Sixteen small threaded supports go into each variable transformer, 960 a year. Two sit in every deck's coil clamp, an insulating laminate disc 16 mm thick with a 10 mm hole for each.

On the support's upper end lie a 0.8 mm contact spring and a 1.5 mm copper strap, which pass 35 A to each other. An M5 × 16 screw with a 1.2 mm washer holds them down. Laminate creeps under pressure, so none of the screw's clamping force may pass through it. The spring also pushes the support down with up to 8 N.

The support goes in from below on the bench, before the clamp is mounted. Once the clamp is in place its underside can't be reached. The support is live at up to 280 V, with earthed castings beneath: stay within 12 mm of the hole's axis and 12 mm below the disc.

The spring and strap must be clamped metal on metal, so the support comes right through the disc and a little further. Its shank is 16.2 mm long in a 16 mm disc. The 0.2 mm that stands proud keeps the spring off the laminate, and the screw's force runs only through brass, spring and strap.

It is turned from 13 mm hexagon bar in C360 brass, which cuts cleanly at 960 a year, and tinned.

The shank is 10.08 mm in a 10 mm hole. This press fit holds the support against the spring's push. The 6 mm head stops it at the right height when it is pressed up from below. Its corners, 7.5 mm out, stay within the 12 mm radius.

The M5 thread is 14 mm deep. After 3.5 mm of washer, strap and spring, the 16 mm screw enters 12.5 mm, so it can't bottom before it clamps.

The part in build123d (millimetres):

```python
"""Strap bush. Pressed up through the coil clamp, and a little longer: spring and strap are screwed down on its end, metal on metal."""

import math
from build123d import *

PITCH = {3: 0.5, 4: 0.7, 5: 0.8, 6: 1, 8: 1.25, 10: 1.5, 12: 1.75}
EDGE = 0.5  # the chamfer on turned edges
BUSH_PRESS = 0.08
CLAMP_T = 16
STRAP_BUSH_D, STRAP_BUSH_L, STRAP_BUSH_HEAD, STRAP_BUSH_TAPPED = 10, CLAMP_T + 0.2, (13, 6), 14


def outline(plane, points):
    """A closed outline; a third number rounds that corner."""
    if sum(a[0] * b[1] - a[1] * b[0] for a, b in zip(points, points[1:] + points[:1])) < 0:
        points = points[::-1]
    with BuildSketch(plane) as sketch:
        Polygon(*[p[:2] for p in points], align=None)
        for p in points:
            if len(p) > 2 and p[2]:
                fillet(sketch.vertices().sort_by_distance((p[0], p[1], 0))[0], p[2])
    return sketch.sketch


def hexagon(flats, z=0):
    with BuildSketch(Plane.XY.offset(z)) as sketch:
        RegularPolygon(flats / 2, 6, major_radius=False)
    return sketch.sketch


def turned(points):
    """Revolves a half section [(r, z), ...] about z."""
    with BuildPart() as piece:
        revolve(outline(Plane.XZ, points), Axis.Z)
    return piece.part


def hexagon_bar(flats, length):
    """Its corners are chamfered at both ends."""
    r, lead = flats / 2 - EDGE, 3
    with BuildPart() as bar:
        extrude(hexagon(flats), length)
        add(turned([(0, 0), (r, 0), (r + lead, lead), (r + lead, length - lead), (r, length), (0, length)]), mode=Mode.INTERSECT)
    return bar.part


def core_depth(d, depth):
    """How deep the core drill of a blind thread goes, without its point."""
    return depth + math.ceil(3 * PITCH[d])


def blind_thread(d, depth):
    """A tapped hole from z = 0 down, with the core drill's overrun and point."""
    core, drilled = (d - PITCH[d]) / 2, core_depth(d, depth)
    return turned([(0, 0), (d / 2, 0), (d / 2, -depth), (core, -depth), (core, -drilled), (0, -drilled - 0.6 * core)])


r, top = (STRAP_BUSH_D + BUSH_PRESS) / 2, STRAP_BUSH_L
with BuildPart() as bush:
    with Locations((0, 0, -STRAP_BUSH_HEAD[1])):
        add(hexagon_bar(*STRAP_BUSH_HEAD))
    add(turned([(0, 0), (r, 0), (r, top - EDGE), (r - EDGE / 2, top), (0, top)]))
    with Locations((0, 0, top)):
        add(blind_thread(5, STRAP_BUSH_TAPPED), mode=Mode.SUBTRACT)

result = bush.part
```
